Design the bottom member of a cabinet's side opening, on which a lift-off service panel stands.

- Datum: x outward from the cabinet's middle, y back from its front, z up from the floor, in mm.
- It lies on a steel floor plate at z 95, between 50 mm square posts whose facing sides are at y 50 and 510.
- The service opening begins at z 120.
- A side sheet covers its outer face at x 323.5. Inside, a liquid tray reaches x 270.
- Two shouldered pins locate the panel, at x 316.5, y 110 and 450. Each has a 5 mm stub, 2 mm long, that enters the sill from above.
- Load: the panel's 4.5 kg, about 22 N on each pin.
- Damp cloths and drips of alkaline developer reach it.
- Two per cabinet, 60 a year.

A sill between two posts needs square ends, a flat top for the pins and a flat outer face for the sheet. Rectangular tube has both faces as bought, so I saw 460 mm of 50 × 25 × 2 mm S235 and only drill it. It is welded in and powder coated with the cabinet.

The 25 mm height brings its top to z 120, where the opening starts. At 50 mm wide it is flush with the posts on both sides, and still clears the tray by 3.5 mm.

Two 5.1 mm holes, 340 mm apart, go through the upper wall only. They give the 5 mm stubs 0.1 mm of play, so the pins drop in and stand in place for welding. The 2 mm wall is as thick as the stub is long, so each shoulder seats on the sill and sets the panel's height. At 22 N a pin, the wall needs no backing.

The posts close the sill's ends and the welded pins close both holes. Without a vent, the air heated by the last weld blows out through the molten bead, and in the coating oven through any pinhole under the powder. So I drill a 3 mm breather hole through the inner wall only, at mid-length and half height. The side sheet and the floor plate would cover it in the outer and lower walls, and in the top it would catch drips.

The model, in CadQuery:

```python
"""Side sill, drawn about its own centre: x runs along it, in the cabinet's depth, y points out of the cabinet and z up."""

import cadquery as cq

SIDES = (-1, 1)
SHEET = 1.5
WIDTH = 650
POST, TUBE_WALL, TUBE_R = 50, 2, 3
BREATHER = 3  # the tube is welded shut
SILL_H = 25
POST_Y = (25, 535, 725)
FRAME_X = WIDTH / 2 - SHEET
POST_X = FRAME_X - POST / 2
BAY = POST_Y[1] - POST_Y[0] - POST
PANEL_PIN_OFF = 170
PANEL_PIN = (5, 12)
PANEL_PIN_IN = 8.5
PANEL_PIN_X = WIDTH / 2 - PANEL_PIN_IN


def box_tube(length, w, h):
    """Frame tube along x about the origin, w across y and h high."""
    bore = (
        cq.Workplane("XY")
        .box(length, w - 2 * TUBE_WALL, h - 2 * TUBE_WALL)
        .edges("|X")
        .fillet(TUBE_R - TUBE_WALL)
    )
    return cq.Workplane("XY").box(length, w, h).edges("|X").fillet(TUBE_R).cut(bore)


def make_side_sill():
    pin_holes = (
        cq.Workplane("XY")
        .pushPoints([(s * PANEL_PIN_OFF, PANEL_PIN_X - POST_X) for s in SIDES])
        .circle((PANEL_PIN[0] + 0.1) / 2)
        .extrude(SILL_H)
    )
    breather = cq.Workplane("XZ").circle(BREATHER / 2).extrude(POST)  # toward -y, through the inner wall only
    return box_tube(BAY, POST, SILL_H).cut(pin_holes).cut(breather)


result = make_side_sill()
```
